- Holds the moving end of a cable drag chain on a travelling head.
- Datum: middle of the head's back face; x right, y rearward.
- It sits on the head's top cap, a flat aluminium plate 8 mm thick that reaches back to y 48 and can be tapped.
- The chain's end link hangs below the level of the cap's top. It is 45 wide and 20 high, centred on y 72, with its back upward. Its two M3 screws come from below at x 8.75, y 68 and 76.
- The chain runs along x, 500 mm of travel at up to 500 mm/s.
- Allow 20 N at the link for chain, cables and jerks.
- Keep within x -20 to 25; open space above and behind.
- 300 a year.

The link's back is level with the top of the cap, so a flat plate laid on the cap reaches it without a bend. It is laser-cut from 3 mm steel, 35 x 67 mm, from y 30 to 97. It thus covers the link's whole width, y 49.5 to 94.5, and the link clears the cap's edge by 1.5 mm.

The plate is free beyond y 48, so 20 N acts on a lever of 24 mm. On 35 x 3 mm that makes 480 / 52.5 = 9 MPa and bends it less than 0.01 mm. Thickness is set by the threads instead: the link's M3 screws go straight into the plate, and 3 mm gives them six turns.

Two M4 screws at y 40, 18 mm apart, hold it to the cap and keep it from swinging when the chain reverses. Corners are rounded by 2 mm.

The model, in CadQuery:

```python
"""Chain bracket."""

import cadquery as cq

CLEAR = {2.5: 2.9, 3: 3.4, 4: 4.5, 5: 5.5, 6: 6.6, 8: 9}
RAILS = {  # width, height, screw, counterbore's depth; block's height, width, length, hole pitches along and across, thread's depth
    15: dict(w=15, h=15, screw=4, sink=5.3, top=28, wide=34, long=61, along=26, across=26, deep=5),
    20: dict(w=20, h=17.5, screw=5, sink=8.5, top=30, wide=44, long=77, along=36, across=32, deep=6)}
BEAM_Y = 496
LUG_OUT = 19
CARRIAGE_Y = BEAM_Y - RAILS[15]["top"]
LINK_P = 18.5
CHAIN_Y = 521
CHAIN_END = 18
CHAIN_SCREWS = (-4, 4)
Z_Y = CARRIAGE_Y - LUG_OUT
CHAIN_BRACKET, CHAIN_BRACKET_T, CHAIN_BRACKET_SCREWS = ((-14, 21), (30, 97)), 3, ((-6, 12), 40)

(x0, x1), (y0, y1) = CHAIN_BRACKET
screw_xs, screw_y = CHAIN_BRACKET_SCREWS

bracket = (
    cq.Workplane("XY")
    .box(x1 - x0, y1 - y0, CHAIN_BRACKET_T, centered=False)
    .translate((x0, y0, 0))
    .edges("|Z")
    .fillet(2)
    .faces(">Z")
    .workplane(origin=(0, 0, 0))
    .pushPoints([(x, screw_y) for x in screw_xs])
    .hole(CLEAR[4])
    # threads are drawn plain, at their major diameter
    .pushPoints([(CHAIN_END - LINK_P / 2, CHAIN_Y - Z_Y + y) for y in CHAIN_SCREWS])
    .hole(3)
)

result = bracket
```
